- This wall closes the left of an outdoor cooler's case and is fitted just before the top sheet.
- Datum: x from the case's middle, y from its inner face, z upwards. Outer face at x -223, from z 20 up to the top sheet, whose underside is at z 764.
- Top sheet: joined at x -209.5, y 15, 113.5, 186 by 4 mm fixings from above. A nut 7.9 mm across hangs under it at x -200, y 26.
- Partition and floor, inside: 4 mm fixings at (y, z) (107.5, 732), (107.5, 514), (72, 256.8), (43.6, 70), and y 60, 120, 180 at z 30.5.
- Front panel at y 2.4: M4 at x -215.5, z 167, 357, 547, 737. Rear cover at y 199: M4 at z 47.5, 277.5, 507.5, 737.5.
- Mounting strip outside: M4 at y 26 and the cover's heights; 434 N in all at a 5 g jolt.
- Weather on the outside. A door's edge passes 4 mm away.
- 3,000 a year.

A flat wall would meet the top sheet edge to edge, with nothing to rivet or seal. I turn its upper edge in as a 33 mm tab that lies under the top, so the joint is a lap with room for sealant and three rivets.

The tab would foul the nut at x -200, so it has an 11 mm hole there, 1.5 mm clear all round.

Front and rear edges turn in 14.5 mm to carry panel and cover. These lips stop at z 761, short of the tab, so the corners stay open and need no weld.

The strip's four screws carry 434 / 4 = 109 N each, light for 1.0 mm galvanised sheet. It is punched, folded and powder coated. The seven rivet holes in the wall are countersunk, which keeps the heads out of the 4 mm beside the door. Twelve 5.4 mm holes take pressed-in M4 nuts.

The eight of these in the lips set the lips' width. A pressed-in M4 nut needs about 6.9 mm from its centre to the free edge, or the edge bulges and the nut holds less. Lips of 13.5 mm would leave 13.5 - 7.5 = 6.0 mm; 14.5 mm gives 7.0. They end at x -208.5, still 1.5 mm clear of the top sheet's and floor's own lips at x -207.

CAD program (CadQuery, mm):

```python
"""Left side."""

from math import cos, radians, sin
import cadquery as cq

WIDTH, HEIGHT, DEPTH = 446, 745, 200
SHEET = 1.0  # every bend has an inside radius of one thickness
RIVET_HOLE = 4.1
M4_NUT_HOLE = 5.4
FLANGE = 20
SIDE = WIDTH / 2
BOTTOM, MID, TOP = FLANGE, FLANGE + HEIGHT / 2, FLANGE + HEIGHT
FRONT, REAR = 2.4, DEPTH - SHEET  # outer faces of the lips that carry the covers
LIP = 14.5  # leaves 7 from the nuts' centres to the free edge
SEAM_TAB = 33  # the left side's tab under the top
SEAM_RIVET_X, SEAM_RIVET_Y = -209.5, (15, 113.5, 186)
BASE_RIVET_Y, BASE_HOLE_Z = (60, 120, 180), BOTTOM + 10.5
SCREW_INSET = 7.5
RIVET_SINK = (4.7, 7, 120)
PANEL_SCREW_TOP, PANEL_SCREW_PITCH = 737, 190
FLANGE_SCREW_Y = 26
END_SCREWS = (-200, 0, 200)
SIDE_SCREWS = (-345, -115, 115, 345)
WALL_Y, KNEE_Z, SLOPE_ANGLE, SLOPE_LENGTH = 99, 440, 11, 335
WALL_RIVET = 8.5
WALL_SIDE_RIVET_Z = (732, 514)
SLOPE_RIVET, FOOT_RIVET_Z = 185, 70
FOOT_Y = WALL_Y - SLOPE_LENGTH * sin(radians(SLOPE_ANGLE))
SCREW_X = SIDE - SCREW_INSET


def slope_yz(down, off=0):
    a = radians(SLOPE_ANGLE)
    return WALL_Y - down * sin(a) - off * cos(a), KNEE_Z - down * cos(a) + off * sin(a)


def side_rivets():
    spots = [(WALL_Y + WALL_RIVET, z) for z in WALL_SIDE_RIVET_Z] + [slope_yz(SLOPE_RIVET, -WALL_RIVET), (FOOT_Y + WALL_RIVET, FOOT_RIVET_Z)]
    return spots + [(y, BASE_HOLE_Z) for y in BASE_RIVET_Y]


bend = 2 * SHEET

# side wall with the seam tab folded in at the top
tab_size = (SEAM_TAB, REAR - FRONT - 2 * bend, TOP - SHEET - BOTTOM)
tab = (
    cq.Workplane("XY", origin=(-SIDE, FRONT + bend, BOTTOM))
    .box(*tab_size, centered=False)
    .edges("<X and >Z")
    .fillet(bend)
    .cut(
        cq.Workplane("XY", origin=(SHEET - SIDE, FRONT + bend, BOTTOM - SHEET))
        .box(*tab_size, centered=False)
        .edges("<X and >Z")
        .fillet(SHEET)
    )
)

# side wall with the front and rear lips
lips_height = TOP - 4 - BOTTOM
lips = (
    cq.Workplane("XY", origin=(-SIDE, FRONT, BOTTOM))
    .box(LIP, REAR - FRONT, lips_height, centered=False)
    .edges("|Z and <X")
    .fillet(bend)
    .cut(
        cq.Workplane("XY", origin=(SHEET - SIDE, FRONT + SHEET, BOTTOM))
        .box(LIP, REAR - FRONT - 2 * SHEET, lips_height, centered=False)
        .edges("|Z and <X")
        .fillet(SHEET)
    )
)

side = tab.union(lips)

# side wall: holes for flush rivets and for the mounting strip's nuts
outside = cq.Workplane("ZY", origin=(-SIDE, 0, 0))
side = (
    side.copyWorkplane(outside)
    .pushPoints([(z, y) for y, z in side_rivets()])
    .cskHole(*RIVET_SINK, depth=2)
)
side = (
    side.copyWorkplane(outside)
    .pushPoints([(MID + z, FLANGE_SCREW_Y) for z in SIDE_SCREWS])
    .hole(M4_NUT_HOLE, 3)
)

# seam tab: rivet holes and clearance for the nut under the top sheet
top = cq.Workplane("XY", origin=(0, 0, TOP - SHEET))
side = (
    side.copyWorkplane(top)
    .pushPoints([(SEAM_RIVET_X, y) for y in SEAM_RIVET_Y])
    .hole(RIVET_HOLE, 2)
)
side = (
    side.copyWorkplane(top)
    .pushPoints([(END_SCREWS[0], FLANGE_SCREW_Y)])
    .hole(11, 2)
)

# lips: nuts for the front panel and the rear cover
side = (
    side.copyWorkplane(cq.Workplane("XZ", origin=(0, FRONT, 0)))
    .pushPoints([(-SCREW_X, PANEL_SCREW_TOP - k * PANEL_SCREW_PITCH) for k in range(4)])
    .hole(M4_NUT_HOLE, 3)
)
side = (
    side.copyWorkplane(cq.Workplane("XZ", origin=(0, REAR - SHEET, 0)))
    .pushPoints([(-SCREW_X, MID + z) for z in SIDE_SCREWS])
    .hole(M4_NUT_HOLE, 3)
)

result = side
```
